Two connectors sit on top of each motor, and water from a hose must not get in under them (IP65). That makes 6,000 seals a year.

Measure from the connector's centre, in mm. Its flange is 26.2 square and flat, with a round back of 16.9 going down into the motor. Four screws on a 20.62 square pull it onto four round metal feet, 5 across, which stand 0.8 above a flat pad of 27.4 x 27. The feet also earth the shell, so they must stay in bare contact. The pad's opening is 18 across under one connector and 19.5 under the other, where a slot widens it to 10.4 from the centre on one side. The surfaces are painted aluminium below and plated aluminium above.

The feet fix the gap at 0.8 mm, so a flat piece of 1 mm rubber is squeezed 20% however hard the screws are turned. The sheet's thickness then decides the seal: ordinary 1 mm sheet can be 0.2 mm under, which leaves no squeeze at all. It must be ordered to 1 ±0.1 mm, which gives 11 to 27%. An O-ring would need a groove, and one 1.6 mm wide would leave walls of under 0.4 mm between opening and feet. I use soft NBR, about 40 Shore A, cut from sheet with a steel-rule die, which is cheap enough for a few thousand a year.

The outline is the flange's own 26.2 mm square. Its corners are cut away to a 3 mm radius round each foot, 0.5 mm clear, to keep rubber from between foot and flange. A radius of 2.6 mm, 0.1 mm clear, would be too little: the die cuts to about ±0.25 mm, so rubber could overlap a foot by 0.15 mm and spoil the earth contact. The hole is 17.2 mm and just passes the connector's back.

The narrowest sealing land is between the opening and a foot: 14.58 - 3 - 9.75 = 1.8 mm, which is enough for a flat gasket. Beside the slot it is 13.1 - 10.4 = 2.7 mm.

The model, in build123d:

```python
"""Connector gasket. Its corners are cut away round the pad's feet."""

from build123d import *

GASKET_T = 1
SHELL_FLANGE = 26.2
PAD_SCREWS = 20.62
GASKET_NOTCH_R = 3  # 0.5 clear of the feet, as the die cuts to 0.25
GASKET_BORE = 17.2
GASKET_NOTCH = (SHELL_FLANGE - PAD_SCREWS) / 2 + GASKET_NOTCH_R

with BuildPart() as gasket:
    with BuildSketch():
        Rectangle(SHELL_FLANGE, SHELL_FLANGE)
        with GridLocations(SHELL_FLANGE, SHELL_FLANGE, 2, 2):
            RectangleRounded(2 * GASKET_NOTCH, 2 * GASKET_NOTCH, GASKET_NOTCH_R, mode=Mode.SUBTRACT)
    extrude(amount=GASKET_T)
    Hole(GASKET_BORE / 2)

result = gasket.part
```
